Design the base of a 54 kg indoor robot; 200 a year. Datum: robot axis, x left, y rear, in mm.

- Drive wheels: 140 diameter, 45 wide, centred at x = ±155, axle level with the plate, moving 10 up and down.
- Their carriers, 30 × 48, pass through at x = ±107, y = 0; motor leads leave inboard.
- Four upright guide rods at (±107, ±42), with 9 mm pilots 4.5 long. They must stand parallel.
- Casters at (±50, ±146), each held by four M5 screws on a 36 square; together they push up with about 300 N.
- Frame posts, M6, at (±122, ±122).
- M4 points: light ring at radius 187, at 0° and ±55° from front and rear; battery guards (±74, −47 and −83); electronics (±78, 68 and 160) and (±45, 69 and 159); brackets (±18, −182, −139 and 51) and (±29, 179).
- Pass-through: 16 mm drain at (−95, 78), LED lead at (−132, 102).

Room: 203 radius. Drips are possible.

Everything meets at this plate, so it needs many threads and four accurate holes. I choose 5 mm S235, laser-cut to 400 mm diameter. An M5 thread gets six pitches in that thickness, so 42 tapped holes replace loose nuts. The steel weighs under 4 kg, and low down that weight helps the robot stand.

The wheel slots open at the rim. They start at x = 127, which leaves 5.5 mm beside the tyre, and run to y = ±78, 8 mm beyond it. A narrower notch at y = ±27 passes each carrier with 3 mm to spare at each end. It widens inboard to y = 46 for the motor lead.

Laser holes are not good enough to keep the rods parallel. Their four 9 mm seats are bored in one set-up, with a 0.3 mm lead-in on top. Powder coat protects the steel from drips; threads and seats are masked.

The part in build123d (millimetres):

```python
"""Bottom plate. The four holes that locate the guide rods are bored in one set-up."""

import math
from build123d import *

def polar(radius, degrees, centre=(0, 0)):
    """The place at that angle from the front, toward +x."""
    return centre[0] + radius * math.sin(math.radians(degrees)), centre[1] - radius * math.cos(math.radians(degrees))


def corners(dx, dy, centre=(0, 0)):
    return [(centre[0] + u * dx, centre[1] + v * dy) for u, v in ((-1, -1), (1, -1), (1, 1), (-1, 1))]


CLEAR = {3: 3.4, 4: 4.5, 5: 5.5, 6: 6.6}
SIDES = (1, -1)  # the robot's left is +x
WALL = 3
RECESS_FLOOR = 201
CONTACT_Y = RECESS_FLOOR - WALL - 1
CARRIER_SCREWS = [(-29, 18), (29, 18)]
RING_ANGLES, RING_SCREW_R = (-55, 0, 55), 187
RING_SCREWS = [polar(RING_SCREW_R, turn + angle) for turn in (0, 180) for angle in RING_ANGLES]
CASTERS = corners(50, 146)
CASTER_HOLES = corners(18, 18)
GUIDE_PILOT = (9, 4.5)
GUIDE_X = 107
GUIDE_Y = 42
BLOCK = (30, 112)
PLATE_R = 200
PLATE_T = 5
WHEEL_SLOT, CARRIER_SLOT = (127, 78), (60, 27, 46)
COLUMNS = corners(122, 122)
GUIDES = [(side * GUIDE_X, y) for side in SIDES for y in (-GUIDE_Y, GUIDE_Y)]
BATTERY = (116, 156, 120)
BATTERY_Y = -42
PAD_SQUEEZED = 4
GUARD_Y = -65
GUARD_SCREWS = corners(BATTERY[0] / 2 + 16, 18)
STOP_Y = (BATTERY_Y - BATTERY[1] / 2 - PAD_SQUEEZED, BATTERY_Y + BATTERY[1] / 2)
BAY_Y = 114
SPACERS = corners(78, 46)
UNIT_SCREWS = corners(45, 45)
FOOT_HOLE = 15
FOOT_SCREWS = [(-18, FOOT_HOLE), (18, FOOT_HOLE)]
CAMERA_Y = -167
LED_HOLE = (-132, 102)
LED_HOLE_D = 12
DRAIN = (-95, 78)
DRAIN_D = 16
DOWN = (Align.CENTER, Align.CENTER, Align.MAX)


def outline(points, inset=0, axis=False):
    """The face within an outline, moved inward by inset; with axis, the side on u = 0 stays."""
    spots = [Vector(*p[:2]) for p in points]
    sides = list(zip(spots, spots[1:] + spots[:1]))
    ways = [(b - a).normalized() for a, b in sides]
    moves = [0 if axis and a.X == b.X == 0 else inset for a, b in sides]
    turns = []
    for k, (point, spot) in enumerate(zip(points, spots)):
        a, b = ways[k - 1], ways[k]
        sine = a.cross(b).Z
        spot += (b * moves[k - 1] - a * moves[k]) / sine
        radius = point[2] - math.copysign(1, sine) * inset if len(point) > 2 else 0
        half = math.radians(a.get_angle(b)) / 2
        reach, sink = radius * math.tan(half), radius * (1 / math.cos(half) - 1)
        turns.append((spot - a * reach, spot + (b - a).normalized() * sink, spot + b * reach) if radius > 0 else (spot,))
    edges = []
    for here, there in zip(turns, turns[1:] + turns[:1]):
        if len(here) == 3:
            edges.append(Edge.make_three_point_arc(*here))
        if (there[0] - here[-1]).length > 1e-6:
            edges.append(Edge.make_line(here[-1], there[0]))
    return Face(Wire(edges))


def sized(d, spots, centre=(0, 0)):
    """Holes of one diameter, as (x, y, d)."""
    return [(centre[0] + x, centre[1] + y, d) for x, y in spots]


def circles(spots):
    return [Face(Wire.make_circle(d / 2, Plane((x, y, 0)))) for x, y, d in spots]


def flat(face, thickness, holes=()):
    """A piece of sheet: its outline less its round holes."""
    with BuildPart() as p:
        with BuildSketch():
            add(face)
            if holes:
                add(circles(holes), mode=Mode.SUBTRACT)
        extrude(amount=thickness)
    return p.part


PLATE_TAPS = [*(hole for spot in CASTERS for hole in sized(5, CASTER_HOLES, spot)), *sized(4, GUARD_SCREWS, (0, GUARD_Y)), *sized(4, SPACERS + UNIT_SCREWS, (0, BAY_Y)),
              *(hole for line in (CAMERA_Y, STOP_Y[0]) for hole in sized(4, [(x, -y) for x, y in FOOT_SCREWS], (0, line))), *sized(4, FOOT_SCREWS, (0, STOP_Y[1])),
              *sized(4, RING_SCREWS), *sized(4, [(x, -y) for x, y in CARRIER_SCREWS], (0, CONTACT_Y))]
PILOT_HOLES, PILOT_LEAD_IN = sized(GUIDE_PILOT[0], GUIDES), 0.3

(slot_x, slot_y), (notch_x, notch_y, cable_y) = WHEEL_SLOT, CARRIER_SLOT
inner = GUIDE_X - BLOCK[0] / 2 - 2
bay = [(notch_x, -notch_y, 6), (slot_x, -notch_y, 3), (slot_x, -slot_y, 8), (PLATE_R + 10, -slot_y), (PLATE_R + 10, slot_y), (slot_x, slot_y, 8),
       (slot_x, notch_y, 3), (inner, notch_y, 6), (inner, cable_y, 6), (notch_x, cable_y, 6)]
with BuildSketch() as s:
    Circle(PLATE_R)
    add([outline(bay), outline([(-p[0], *p[1:]) for p in bay[::-1]])], mode=Mode.SUBTRACT)
with BuildPart() as p:
    add(flat(s.sketch, PLATE_T, [*PLATE_TAPS, *PILOT_HOLES, *sized(CLEAR[6], COLUMNS), (*DRAIN, DRAIN_D + 1), (*LED_HOLE, LED_HOLE_D)]))
    with Locations([(x, y, PLATE_T) for x, y in GUIDES]):
        Cone(GUIDE_PILOT[0] / 2, GUIDE_PILOT[0] / 2 + PILOT_LEAD_IN, PILOT_LEAD_IN, align=DOWN, mode=Mode.SUBTRACT)

result = p.part
```
